A sliding carriage is locked by hand: an M6 thumb screw in the carriage's cap pushes this part down onto an aluminium beam.

Measure from the beam's top face. The cap's underside is 4 mm above it. Around the screw's axis the cap has a round pocket, 14 mm across and 4 mm deep, so its floor is at 8 mm. The beam has an 8 mm slot whose nearer edge runs 4.9 mm from that axis.

Finger torque gives about 400 N on the screw. The part must not mark the beam, must not fall out when the screw is slack, and must let the carriage run freely. It is used hundreds of times a week. Make 200 a year.

A steel screw turning directly on the beam would score the aluminium. This shoe stays still while the screw turns on top of it, and it spreads the force. Over about 120 mm², 400 N is only 3.3 MPa, which doesn't dent the aluminium.

It is a plain disc turned from bar, 13.9 mm in diameter for a 14 mm pocket. The 0.1 mm of clearance lets it settle flat on the beam.

Its height of 7 mm does the rest. The gap under the cap is only 4 mm, so 3 mm always stays in the pocket and the shoe can't escape. Above it 1 mm is free, so it is loose when the screw is backed off.

Both edges have 0.5 mm chamfers, so they don't dig in. The shoe reaches about 2 mm over the slot, but the 6 mm screw stands wholly over the metal beside it.

The model, in build123d:

```python
"""Brake shoe."""

from build123d import *

RIGHT = (1, 0, 0)
BACK = (0, 1, 0)
HIGH = (Align.CENTER, Align.CENTER, Align.MAX)
POINT = 0.3  # height of a drill's point over its diameter
LEAD_IN = 0.5  # chamfer at a seat's mouth and a shaft's end
RUN_OUT = 3  # pitches of core hole below a blind thread
BRAKE_SEAT = 14
BRAKE_SHOE_L = 7


def frame_at(at, out, along=None):
    """A place whose z runs along out, and whose x runs along the other direction."""
    return Plane(origin=at, z_dir=out, x_dir=along or (BACK if abs(out[0]) > 0.9 else RIGHT)).location


def outline(plane, points):
    with BuildSketch(plane) as sketch:
        with BuildLine():
            Polyline(*points, close=True)
        make_face()
    return sketch.sketch


def cut(holes):
    for h in holes:
        core = h.d - h.pitch
        tip = h.depth + RUN_OUT * h.pitch
        with Locations(*[frame_at(p, h.out) for p in h.at]):
            Cylinder(h.d / 2, h.depth, align=HIGH, mode=Mode.SUBTRACT)
            if h.bore:
                Cylinder(h.bore / 2, h.sink, align=HIGH, mode=Mode.SUBTRACT)
            if h.kind in ("ream", "lead-in"):
                Cone(h.d / 2, h.d / 2 + LEAD_IN, LEAD_IN, align=HIGH, mode=Mode.SUBTRACT)
            if h.blind:
                Cylinder(core / 2, tip, align=HIGH, mode=Mode.SUBTRACT)
                with Locations((0, 0, -tip)):
                    Cone(0, core / 2, POINT * core, align=HIGH, mode=Mode.SUBTRACT)


def pin_profile(d, length, edge):
    return [(0, 0), (d / 2 - edge, 0), (d / 2, edge), (d / 2, length - edge), (d / 2 - edge, length), (0, length)]


BRAKE_SHOE_PROFILE = pin_profile(BRAKE_SEAT - 0.1, BRAKE_SHOE_L, LEAD_IN)
profile = BRAKE_SHOE_PROFILE
holes = ()

with BuildPart() as part:
    revolve(outline(Plane.XZ, profile), Axis.Z)
    cut(holes)

result = part.part
```
